The links of a robot arm are held together by radial screws. This part hides them and keeps splashes off.

- Seat: a cylinder of 121 mm diameter. On one side is a rim of 123 mm.
- On the other side, 10 mm from that rim, a housing of 126 mm diameter may turn past. The part must not rub on it.
- Under it lie ten countersunk M4 heads and four 5 mm pins, all just below the seat's surface.
- The outside should end about level with the housing.
- A fitter takes it off by hand to reach the screws, and puts it back.
- Welding shop: ozone, dust, splashes.
- Quantity: 1,500 a year.

A plain rubber ring is enough: it grips by its own stretch and needs neither clip nor glue, so a fitter can roll it off and on. EPDM stands up to the ozone near an arc.

It is sliced from rubber tube, which needs no mould. The bore is 119 mm against a seat of 121, a stretch of 1.7 %.

The ring is 9.7 mm wide in a space of 10, which leaves 0.3 mm to the turning housing. Its 2.5 mm thickness brings the outside to about 126 mm, level with that housing. The section is a simple rectangle, so it can go on either way round.

The model, in OpenSCAD:

```openscad
// Large band.

$fn = 360;

SEAM_GAP = 0.3;
// the bands are drawn as cut; fitted, they are stretched to the groove's floor
BAND_GROOVE = 1;
BAND_THICK = 2.5;
BAND_STRETCH = 0.02;

// J1, J2, J3
radius = 63;
seam = 16;
bright = 6;

flange_r = radius - 1.5;
band_r = flange_r - BAND_GROOVE;

bore_d = round(2 * band_r * (1 - BAND_STRETCH));
outside = bore_d + 2 * BAND_THICK;
thick = seam - bright - SEAM_GAP;

eps = 0.01;

module sleeve(inner, outer, low, high) {
    translate([0, 0, low])
        difference() {
            cylinder(r = outer, h = high - low);
            translate([0, 0, -eps])
                cylinder(r = inner, h = high - low + 2 * eps);
        }
}

sleeve(bore_d / 2, outside / 2, 0, thick);
```
